A pipe crawler's three wheels on each side are linked by a gear train. This gear sits on a wheel axle. Distances run inward from the face of the axle bearing's inner ring.

- Axle 15.01 mm. Its key is 5 mm wide, reaches 9.5 mm from the axis and lies between 1 and 11 mm; on the middle axles it runs on past the gear.
- Mating gears: module 1.5, 20 degrees, 48 teeth, 72 mm away, faces from 2 to 12 mm. Ratio 1:1.
- The gear is held between the inner ring (20.4 mm outside) and a stop at 12.1 mm. The bearing's outer ring begins at 21 mm diameter and must not be touched.
- The floor lies 38.5 mm below the axis.
- Torque up to 20 N m either way, at 47 rpm, in grease inside a sealed body.
- The axle enters from the bearing's side while a hand holds the gear.
- Mass counts. 1,200 a year.

Centre distance and ratio give 48 teeth of module 1.5. With all 20 N m on one gear, the teeth carry 20 / 0.036 = 556 N. On a 10 mm face that is about 93 MPa at the root (556 / (10 x 1.5 x 0.4)), which toughened 42CrMo4 bears without hardening after hobbing.

A spacer is turned in one piece with the gear. It stands 1.9 mm past the teeth and is 19.4 mm across, so it meets only the bearing's inner ring. The overall length of 11.9 mm leaves 0.2 mm of play. The broached keyway runs the whole length and breaks through the spacer, which does no harm, since the spacer only keeps distance.

The bore has a 0.8 mm chamfer on the spacer's end, where the axle comes in. Six 14 mm holes take out about 70 g and leave 4.6 mm of rim under the tooth roots.

The part in build123d (millimetres):

```python
"""Axle gear. Its face 12 mm from the bearing's inner ring is z = 0, and z points toward the bearing."""

import math
from build123d import *

LEAD_IN = 0.5
AXLE_BEARING = (15, 32, 9)
KEY = 5
KEYWAY_TO = 9.8
CHASSIS_W = 104
SIDE = CHASSIS_W / 2
BAY_W = 82
GEAR_M, GEAR_TEETH, GEAR_W, GEAR_PLAY = 1.5, 48, 10, 0.12
WALL = SIDE - BAY_W / 2
AXLE_D = AXLE_BEARING[0]
GEAR_AT = -23
Z = Vector(0, 0, 1)


def section(*points):
    """Half section of a round piece through (diameter, z) points; a third number chamfers that corner."""
    corners, outline = [Vector(p[0] / 2, 0, p[1]) for p in points], []
    for k, p in enumerate(points):
        here, neighbours = corners[k], (corners[k - 1], corners[(k + 1) % len(points)])
        outline += [here + (n - here).normalized() * p[2] for n in neighbours] if len(p) > 2 else [here]
    return Face(Wire.make_polygon(outline))


def on(normal, *points):
    """Places for holes that enter a face with that outward normal."""
    return Locations(*[Plane(p, z_dir=normal) for p in points])


def lead_in(d, size=LEAD_IN):
    """The chamfer at the mouth of a bore."""
    add(Solid.revolve(section((0, 0), (d + 2 * size, 0), (d - 1, -size - 0.5), (0, -size - 0.5)), 360, Axis.Z), mode=Mode.SUBTRACT)


def flank(module, teeth, play, top, count=6):
    """(radius, half angle of the tooth) up an involute flank of 20 degrees, to top modules over the pitch circle."""
    pitch, pressure = module * teeth / 2, math.radians(20)
    base, root = pitch * math.cos(pressure), pitch - 1.25 * module
    involute = lambda r: math.tan(math.acos(base / r)) - math.acos(base / r)
    half = (math.pi * module / 2 - play / 2) / (2 * pitch) + involute(pitch)
    start = max(base, root)
    radii = [start + (pitch + top * module - start) * (k / (count - 1)) ** 1.4 for k in range(count)]
    return [(root, half)] * (root < base) + [(r, half - involute(r)) for r in radii]


def gear_outline(module, teeth, play):
    """Involute teeth, one of them centred on +x."""
    points, edges = flank(module, teeth, play, 1), []
    polar = lambda r, a: Vector(r * math.cos(a), r * math.sin(a))
    for k in range(teeth):
        at, step = 2 * math.pi * k / teeth, 2 * math.pi / teeth
        up, down = [polar(r, at - a) for r, a in points], [polar(r, at + a) for r, a in points[::-1]]
        edges += [Edge.make_spline(up), Edge.make_three_point_arc(up[-1], polar(points[-1][0], at), down[0]), Edge.make_spline(down)]
        edges.append(Edge.make_three_point_arc(down[-1], polar(points[0][0], at + step / 2), polar(points[0][0], at + step - points[0][1])))
    return Face(Wire(edges))


def keyway(z0, z1, width=KEY, to=KEYWAY_TO):
    """Broached along the bore, toward +x."""
    with Locations((0, 0, z0)):
        Box(to, width, z1 - z0, align=(Align.MIN, Align.CENTER, Align.MIN), mode=Mode.SUBTRACT)


hub = -WALL - 0.1 - GEAR_AT
with BuildPart() as gear:
    extrude(gear_outline(GEAR_M, GEAR_TEETH, GEAR_PLAY), GEAR_W, dir=Z)
    Cylinder(KEYWAY_TO - 0.1, hub, align=(Align.CENTER, Align.CENTER, Align.MIN))  # a spacer, which the keyway cuts through
    Hole(AXLE_D / 2 + 0.015)
    with on(Z, (0, 0, hub)):
        lead_in(AXLE_D + 0.03, 0.8)
    keyway(0, hub)
    with PolarLocations(22.5, 6, 30):
        Hole(7)

result = gear.part
```
